Needed: the piston for a double-acting hydraulic cylinder with a 50.8 mm honed steel bore, 1,500 a year. It must seal in both directions, and its own metal must never touch the bore.

Positions are measured back from its front face. That face bears on the rod's shoulder, which is 24.4 mm across. The rod's stem is 17 mm in diameter to 22.5 mm, tapers to 14 mm, and carries M16 × 1.5 thread from 30 to 53 mm. An 18 mm high lock nut clamps the piston with 44 kN, and the stem must stand at least 2 mm beyond it.

Oil at 207 bar loads the piston with 37 kN either way. Fully out, the front face stops against an iron gland, and the bore widens from 2 mm behind that face forward. Keep seals and guides out of that zone. The oil is mineral, from -20 to 80 °C.

The tight spot is the rod's shoulder. Inside its 24.4 mm edge and outside the piston's chamfered bore only 222 mm² bears, and preload plus oil can reach 81 kN, or 365 MPa. I therefore turn the piston from bright C45 bar.

At 32 mm long it covers the start of the thread and leaves the stem 3 mm beyond the nut. The outside is 50.35 mm, 0.225 mm clear of the bore all round. Two grooves, 18 mm apart, take split nylon wear rings that stand 0.145 mm proud of the steel and carry the side load. The front ring starts 3.8 mm behind the face, clear of the widened bore.

Between them a 41.2 mm groove holds a polyurethane seal ring over a 3.5 mm O-ring, which presses it outward.

A small groove in the 17.1 mm bore takes an O-ring against the stem. The bore's edge chamfer is only 0.3 mm, to save bearing face.

The model, in CadQuery:

```python
"""Piston."""

import cadquery as cq

EDGE = 0.5  # chamfer on turned edges
BORE = 50.8
PISTON_D, PISTON_L, PISTON_BORE = 50.35, 32, 17.1
PISTON_BORE_EDGE = 0.3  # small, to leave the rod's shoulder its bearing face
SEAL_GROOVE_D = 41.2
SEAL_GROOVE_W = 4.6
WEAR_GROOVE_D, WEAR_GROOVE_W, WEAR_SPACING = 47.5, 6.5, 18
STEM_GROOVE_D, STEM_GROOVE_W, STEM_GROOVE_Z = 19.9, 2.5, -8
WEAR_Z = [(side * WEAR_SPACING - PISTON_L) / 2 for side in (-1, 1)]


def outer_groove(diameter, width, z):
    """The ring to cut for a groove down to this diameter, centred on z."""
    return (
        cq.Workplane("XY", origin=(0, 0, z - width / 2))
        .circle(BORE / 2)
        .circle(diameter / 2)
        .extrude(width)
    )


piston = (
    cq.Workplane("XY")
    .circle(PISTON_D / 2)
    .extrude(-PISTON_L)
    .edges("%CIRCLE")
    .chamfer(EDGE)
    .faces(">Z")
    .workplane()
    .hole(PISTON_BORE)
    .faces("<Z or >Z")
    .edges(cq.selectors.RadiusNthSelector(0))
    .chamfer(PISTON_BORE_EDGE)
)

# grooves for seal, wear rings and stem O-ring
piston = piston.cut(outer_groove(SEAL_GROOVE_D, SEAL_GROOVE_W, -PISTON_L / 2))
for z in WEAR_Z:
    piston = piston.cut(outer_groove(WEAR_GROOVE_D, WEAR_GROOVE_W, z))
stem_groove = (
    cq.Workplane("XY", origin=(0, 0, STEM_GROOVE_Z - STEM_GROOVE_W / 2))
    .circle(STEM_GROOVE_D / 2)
    .extrude(STEM_GROOVE_W)
)
piston = piston.cut(stem_groove)

result = piston
```
